Two motor controllers, each 82 x 18 x 48 mm with a 10 mm lead ledge on top, need a ventilated home under a drone's frame plate, and a battery box hangs from the same piece. Four are needed a year.

Take the plate's underside as z = 0, y aft. M3 nuts sit in the plate at x = -32, 0 and 32, y = 0. The frame's own M3 nuts and bolt ends stand 4.5 mm out of its underside: over the drone's rear casing at x = ±28.3, y = -22.5, and over the front one at x = ±28.3, y = 22.5 and at x = ±15, y = -7. The box has two crosswise bars, 6 mm thick with 70 mm clear between their ends, at y = -19 and 23; their tops are at z = -74.6 and their undersides at -82. The box's roof is at -94. At one of the drone's two casings, the rear bar also has two lugs at x = ±20, 10 mm wide and 11 mm from front to back, which reach down to the roof; their aft faces are at y = 26.3, with M3 threads facing aft at z = -80. A hard landing puts 53 N on the bars. The box must hang by itself while it is being fastened. Bought foam pads, 5 mm thick, are available.

I print it in ABS: four a year pay for no mould, and bays, windows and hooks come out as one piece. The body is 98 x 62 x 71 mm and open at the top. The frame plate covers the bay nearer the drone's middle, but reaches only 7 to 11 mm over the other; the rest of that bay stays open above.

Each bay is 20 mm wide for an 18 mm controller. Two posts between the bays carry foam pads, squeezed from 5 to 3.7 mm, which press the controllers against the outer walls. Twelve side windows and four end windows let air through. Three screws hold a bar across the top, with key holes through the floor.

Two hooks reach under the box's bars. A bead 3 mm high in front of each bar keeps the box from sliding off. The body ends 3.6 mm above the bars, just enough to lift them over. Two screws through the rear hook's stem then lock the box. Printed with x upright, each hook's whole profile lies within the layers, so the load doesn't pull them apart.

CAD program (CadQuery, mm):

```python
"""ESC casing. Here z = 0 is the underside of its floor, 71 mm below the frame plate's underside; BOOM_Z, BOX_Z and LOCK_Z are heights above the ground."""

from math import cos, radians, sin, sqrt
import cadquery as cq

BOOM_Z = 300
FRAME_T = 3
CLAMP_H = 34
BOLT_PITCH = 30
ROOT_CLAMPS = (55, 95)
LOWER_TOP = BOOM_Z - CLAMP_H / 2
LOWER_BOTTOM = LOWER_TOP - FRAME_T
PLAY = 0.3
BOX_H = 98
BOX_Z = 88
CASING_W, CASING_L, CASING_H, CASING_WALL, CASING_END, CASING_FLOOR = 98, 62, 71, 6, 5, 3
CASING_Z = LOWER_BOTTOM - CASING_H
CASING_YS = (-72, 72)
BAY_W, BAY_Y = 20, 15
WINDOW_COLUMNS, WINDOW_ROWS, WINDOW_H = ((-32, 19), (0, 23), (32, 19)), (17, 53), 23
CASING_SCREWS = (-32, 0, 32)
HANDLE_YS, HANDLE_T, HANDLE_GAP, HANDLE_SPAN = (-19, 23), 6, 12, 70
BEAD_D, BEAD_CATCH = 11, 3  # the box is lifted over the beads and drops behind them
HANDLE_TOP, TOE_TOP = CASING_Z - BEAD_CATCH - 2 * PLAY, BOX_Z + BOX_H + HANDLE_GAP
STEM_T, TOE_T = 4.5, 5
LOCK_XS, LOCK_Z, LOCK_LUG = (-20, 20), 200, (10, 11)  # two screws lock the box to its last hook
LOCK_Y = CASING_YS[1] + HANDLE_YS[1] + HANDLE_T / 2 + PLAY
ESC = (82, 18, 48)
ESC_Y = BAY_Y + (BAY_W - ESC[1]) / 2  # against its bay's outer wall
PAD = (10, 16, 5)
PAD_FITTED = 3.7
BAY_POST_X, BAY_POST = 17, (PAD[0], 2 * (ESC_Y - PAD_FITTED) - ESC[1])  # two posts part the bays and carry the pads
CAMERA_Y = -79


def grid(dx, dy, y=0):
    return [(sx * dx / 2, y + sy * dy / 2) for sy in (-1, 1) for sx in (-1, 1)]


def polar(r, angle, across=0):
    a = radians(angle)
    return (r * cos(a) - across * sin(a), r * sin(a) + across * cos(a))


def window(plane, width, height, depth, flare):
    """A cutter for a window with a bevelled mouth; the plane lies on the wall's outside and faces inward."""
    mouth = cq.Workplane(plane).rect(width + 2 * flare, height + 2 * flare).extrude(flare, taper=45)
    return mouth.union(cq.Workplane(plane).rect(width, height).extrude(depth))


toe_top, handle_axis = TOE_TOP - CASING_Z, HANDLE_TOP - CASING_Z - HANDLE_T / 2
bead_z = toe_top + BEAD_CATCH - BEAD_D / 2
bead_reach = sqrt(BEAD_CATCH * (BEAD_D - BEAD_CATCH))
gusset = (HANDLE_T / 2 + 0.2) * sqrt(2)
flare, bay_l, bar_z = 4, CASING_W - 2 * CASING_END, WINDOW_ROWS[1] + WINDOW_H / 2
nut_x, nut_y = polar(ROOT_CLAMPS[0], 45, BOLT_PITCH / 2)
reliefs = grid(2 * nut_x, 2 * (CASING_YS[1] - nut_y)) + grid(BOLT_PITCH, 2 * (CASING_YS[0] - CAMERA_Y))

casing = cq.Workplane("XY").box(CASING_W, CASING_L, CASING_H, centered=(True, True, False)).edges().fillet(3)
casing = casing.cut(
    cq.Workplane("XY", origin=(0, 0, CASING_FLOOR))
    .pushPoints([(0, -BAY_Y), (0, BAY_Y)])
    .rect(bay_l, BAY_W)
    .extrude(CASING_H)
)
casing = casing.cut(
    cq.Workplane("XY", origin=(0, 0, CASING_FLOOR)).rect(bay_l, 2 * BAY_Y).extrude(bar_z - CASING_FLOOR)
)
casing = casing.union(
    cq.Workplane("XY", origin=(0, 0, CASING_FLOOR))
    .pushPoints([(-BAY_POST_X, 0), (BAY_POST_X, 0)])
    .rect(*BAY_POST)
    .extrude(bar_z - CASING_FLOOR)
)

for side in (-1, 1):
    for x, width in WINDOW_COLUMNS:
        for z in WINDOW_ROWS:
            wall = cq.Plane((x, side * CASING_L / 2, z), (1, 0, 0), (0, -side, 0))
            casing = casing.cut(window(wall, width, WINDOW_H, CASING_WALL + 1, flare))
    for y in (-BAY_Y, BAY_Y):
        wall = cq.Plane((side * CASING_W / 2, y, 35), (0, 1, 0), (-side, 0, 0))
        casing = casing.cut(window(wall, 13, 38, CASING_END + 1, 2.5))

# reliefs for the frame's nuts
casing = casing.cut(cq.Workplane("XY", origin=(0, 0, CASING_H)).pushPoints(reliefs).circle(3.8).extrude(-7))

screws = [(x, 0) for x in CASING_SCREWS]
casing = casing.cut(cq.Workplane("XY").pushPoints(screws).circle(1.8).extrude(CASING_H))  # screws into the lower plate
casing = casing.cut(cq.Workplane("XY").pushPoints(screws).circle(3.2).extrude(WINDOW_ROWS[1]))  # way for screw and key

# two hooks: a stem, a toe under the box's handle, a bead before it, and a gusset over it, so that it rises only as it moves forward
for y in HANDLE_YS:
    stem, bead, sole = y + HANDLE_T / 2 + PLAY, y - HANDLE_T / 2 - PLAY - bead_reach, toe_top - TOE_T
    hook = (
        cq.Workplane("YZ")
        .polyline([
            (stem, 3), (stem, 0), (y + gusset + handle_axis, 0), (stem, handle_axis + gusset - stem + y),
            (stem, toe_top), (bead, toe_top), (bead, sole),
            (stem + STEM_T - 2.5, sole), (stem + STEM_T, sole + 2.5), (stem + STEM_T, 3),
        ])
        .close()
        .extrude(HANDLE_SPAN / 2 - PLAY, both=True)
    )
    bar = cq.Workplane("YZ").center(bead, bead_z).circle(BEAD_D / 2).extrude(HANDLE_SPAN / 2 - PLAY, both=True)
    casing = casing.union(hook.union(bar))

# ways for the box's lugs and their screws
lock_y = LOCK_Y - CASING_YS[1]
casing = casing.cut(
    cq.Workplane("XY")
    .pushPoints([(x, lock_y - BEAD_D) for x in LOCK_XS])
    .rect(LOCK_LUG[0] + 2 * PLAY, 2 * BEAD_D)
    .extrude(-2 * BEAD_D)
)
casing = casing.cut(
    cq.Workplane("XZ", origin=(0, lock_y, 0))
    .pushPoints([(x, LOCK_Z - CASING_Z) for x in LOCK_XS])
    .circle(1.8)
    .extrude(-STEM_T)
)

result = casing
```
